- Crank on a cam shaft's end: passes a closing spring's thrust to the shaft, and shows a feeler when the spring is charged.
- Datum: shaft axis and the shoulder behind this part. Angles anticlockwise from the right, seen from the front, at rest and charged; it turns clockwise.
- Shaft: hexagon 17.02 mm across flats, corner at 0°, 14.7 mm long. An M8 end screw has a washer 26 x 5 mm.
- Crank pin: 16 mm, at 25 mm and 194°. The spring pushes it with 2,660 N, 47 mm in front of the datum. Torque reaches 49 N m and reverses at dead centre, 8° before rest.
- The spring's coils pass over the shaft, 22 mm in front.
- Feeler: pivot 63 mm above the axis, arm 32 mm, nose radius 5 mm. It must drop after dead centre and be lifted gently during closing. Its hub limits the radius to 54 mm.
- Removable for service. 800 a year.

The torque reverses twice in every cycle, so any play on the hexagon would hammer itself wider. I broach the hole to 17 mm and shrink the disc on. Two M6 threads, 22 mm either side of the axis, take a puller when it has to come off.

The spring also tilts the disc: 2,660 N at 39.5 mm from the hexagon's middle is 105 N m. The disc is therefore 20 mm thick, about as much as fits under the spring, which passes 2 mm in front. A recess 27 mm wide and 5 mm deep sinks the washer, and leaves 15 mm of thickness on the hexagon.

The rim is the feeler's cam. It holds the nose out at 50 mm radius during charging. At 50° a step lets it fall once the crank is past dead centre. From there an arc of 34 mm radius, centred 16 mm off the axis, lifts it again over more than 100° of turn, without a blow.

Such an outline costs nothing extra on the laser. S355 can be welded, which fixes the crank pin.

The part in FreeCAD (millimetres):

```python
"""Crank disc. The feeler drops off its step once the crank is past dead centre; an eccentric rise lifts it again without a blow."""

from math import cos, radians, sin

import FreeCAD as App
import Part
from FreeCAD import Vector


def polar(radius, angle, centre=(0, 0)):
    return centre[0] + radius * cos(radians(angle)), centre[1] + radius * sin(radians(angle))


CAM_AXIS = (-8, 235)
DISC_WASHER = (9, 26, 5)
DISC_R = 50
DISC_T = 20
DISC_HEX = 17
CRANK_PIN_D = 16
THROW = 25
SPRING_WAY = 202
OVER_CENTRE = 8
DISC_RECESS = DISC_WASHER[1] + 1
PULLER_SCREW, PULLER_HOLES = 6, [polar(22, SPRING_WAY - OVER_CENTRE + side * 90) for side in (-1, 1)]
CRANK_PIN = polar(THROW, SPRING_WAY - OVER_CENTRE, CAM_AXIS)
DISC_THROW, DISC_STEP, DISC_FOOT = 16, 50, 30  # the feeler drops half way between dead centre and rest


def blend(body, corner, radius):
    """Rounds the upright edge of the disc at a corner of its outline."""
    middle = Vector(*corner, DISC_T / 2)
    return body.makeFillet(radius, [e for e in body.Edges if (e.CenterOfMass - middle).Length < 1e-3])


def pierce(body, diameter, *places):
    """Cuts round holes right through the disc."""
    for place in places:
        body = body.cut(Part.makeCylinder(diameter / 2, DISC_T + 2, Vector(*place, -1)))
    return body


def hexagon(across_flats):
    corners = [Vector(*polar(across_flats / 2 / cos(radians(30)), i * 60), -1) for i in range(6)]
    return Part.Face(Part.makePolygon(corners + corners[:1]))


def from_axis(point, axis):
    return point[0] - axis[0], point[1] - axis[1]


crest, flank = SPRING_WAY - OVER_CENTRE, DISC_R - DISC_THROW
centre, edge = polar(DISC_THROW, crest), polar(DISC_R, DISC_STEP)
foot = polar(flank, DISC_FOOT, centre)
start, step, root = Vector(*polar(DISC_R, crest), 0), Vector(*edge, 0), Vector(*foot, 0)
outline = Part.Wire([
    Part.Arc(start, Vector(0, -DISC_R, 0), step).toShape(),
    Part.LineSegment(step, root).toShape(),
    Part.Arc(root, Vector(*polar(flank, 90, centre), 0), start).toShape(),
])
disc = Part.Face(outline).extrude(Vector(0, 0, DISC_T))
disc = blend(disc, edge, 2)
disc = blend(disc, foot, 6)
disc = pierce(disc, CRANK_PIN_D, from_axis(CRANK_PIN, CAM_AXIS))
disc = pierce(disc, PULLER_SCREW, *PULLER_HOLES)
disc = disc.cut(hexagon(DISC_HEX).extrude(Vector(0, 0, DISC_T + 2)))
disc = disc.cut(Part.makeCylinder(DISC_RECESS / 2, DISC_WASHER[2] + 1, Vector(0, 0, DISC_T - DISC_WASHER[2])))

result = disc
Part.show(result)
```
